We need the driven gear of a right-angle pair in a robot's wrist. It turns the input shaft of the reducer that tilts the wrist.

The driving gear has 25 teeth of module 3, a 20° pressure angle and a 14 mm face; the ratio is 1:1 and the axes cross at 90°. Take the crossing point as zero. The reducer's shaft comes toward it with a shoulder at 56 mm, then a stub 20 mm across, made 0.028 oversize, and 25 long with a key 6 wide that stands 2.5 proud. The gear must sit on it without play.

The gear room is a bore 86 across, filled with grease. Peak torque is 71 N m, reversing many times a minute, at up to 1,400 rpm. Build rate is 1,000 robots a year, one gear in each.

The ratio and the mate fix the teeth: 25 of module 3 on a 45° cone, 14 mm wide. Each is thinned by 0.04 for running play. The outside comes to 78.8 mm, so it clears the 86 mm room by 3.6 all round.

Peak torque puts 71 / 0.0326 m = 2.2 kN on the middle of a tooth, or about 160 MPa at its root by the Lewis formula. With constant reversing and sliding flanks, the surface must be hard and the core tough, so it is 16MnCr5, turned, toothed and case-hardened.

A 40 mm hub starts at the shaft's shoulder, 56 from the crossing point, which sets the mounting distance. The 20 mm bore runs right through and takes the whole stub in a press fit. Its keyway is 2.8 deep and still leaves 7.2 mm of hub above it.

The model, in CadQuery:

```python
"""J5 mitre wheel. The axes cross at the origin, and the hub lies toward -Z, so the shaft's shoulder is at z = -56."""

import math
import cadquery as cq

BREAK = 0.5
BACKLASH, PRESSURE_ANGLE = 0.04, 20  # mitres are lapped in pairs after hardening; here they are cut to size
KEY_WIDTH, KEY_HUB = 6, 2.8  # DIN 6885: width, and depth in the hub

module, count, face, back = 3, 25, 14, -43
MITRE_ADDENDUM, MITRE_DEDENDUM = 0.9, 1.25
J5_STUB = 20
start, hub = -56, 40

pitch_r = module * count / 2
cone_length = pitch_r * math.sqrt(2)
toe = 1 - face / cone_length  # the teeth's size at their inner end, against the outer


def polar(r, degrees):
    return r * math.cos(math.radians(degrees)), r * math.sin(math.radians(degrees))


def half_tooth(module, count, r):
    """Half the angle of an involute tooth at radius r, in degrees."""
    pitch_r, angle = module * count / 2, math.radians(PRESSURE_ANGLE)
    roll = math.acos(min(1, pitch_r * math.cos(angle) / r))
    return math.degrees((math.pi * module / 2 - BACKLASH) / (2 * pitch_r) + math.tan(angle) - angle - math.tan(roll) + roll)


def cone_point(height, scale=1):
    """A point (radius, z) of the back cone, so many modules over the pitch circle, scaled toward the apex."""
    rise = height * module / math.sqrt(2)
    return (pitch_r + rise) * scale, (rise - pitch_r) * scale


def mitre_flank():
    """Root, pitch point and tip of one side of a gap, as (height, half width), by Tredgold's equivalent spur gear."""
    equivalent = count * math.sqrt(2)
    upper = [polar(r, 180 / equivalent - half_tooth(module, equivalent, r)) for r in (cone_length, cone_length + 1.2 * module)]
    return [(-MITRE_DEDENDUM * module, 0.52 * module), *((x - cone_length, y) for x, y in upper)]


def gap_section(scale):
    """The outline of a gap, square to the pitch cone."""
    plane = cq.Plane(origin=(pitch_r * scale, 0, -pitch_r * scale), xDir=(1, 0, 1), normal=(-1, 0, 1))
    root, pitch, tip = [(h * scale, w * scale) for h, w in mitre_flank()]
    return (
        cq.Workplane(plane)
        .moveTo(root[0], -root[1])
        .threePointArc((pitch[0], -pitch[1]), (tip[0], -tip[1]))
        .lineTo(*tip)
        .threePointArc(pitch, root)
        .close()
        .val()
    )


heel, tip, root = cone_point(MITRE_ADDENDUM), cone_point(MITRE_ADDENDUM, toe), cone_point(-MITRE_DEDENDUM - 0.2, toe)
bore_r = J5_STUB / 2

outside = [
    (hub / 2 - BREAK, start),
    (hub / 2, start + BREAK),
    (hub / 2, back),
    (heel[0] - BREAK, back),
    (heel[0], back + BREAK),
    heel,
    tip,
]
inside = [
    (tip[0] - 0.5, tip[1]),
    root,
    (bore_r + BREAK, root[1]),
    (bore_r, root[1] - BREAK),
    (bore_r, start + BREAK),
    (bore_r + BREAK, start),
]
part = cq.Workplane("XZ").polyline(outside + inside).close().revolve(360, (0, 0, 0), (0, 1, 0))

# A gap runs out at both ends.
gap = cq.Workplane(obj=cq.Solid.makeLoft([gap_section(toe - 0.14), gap_section(1.15)], True))
for k in range(count):
    part = part.cut(gap.rotate((0, 0, 0), (0, 0, 1), (k + 0.5) * 360 / count))

keyway = (
    cq.Workplane("XY", origin=(0, 0, start))
    .box(bore_r + KEY_HUB, KEY_WIDTH, -start, centered=(False, True, False))
)

result = part.cut(keyway)
```
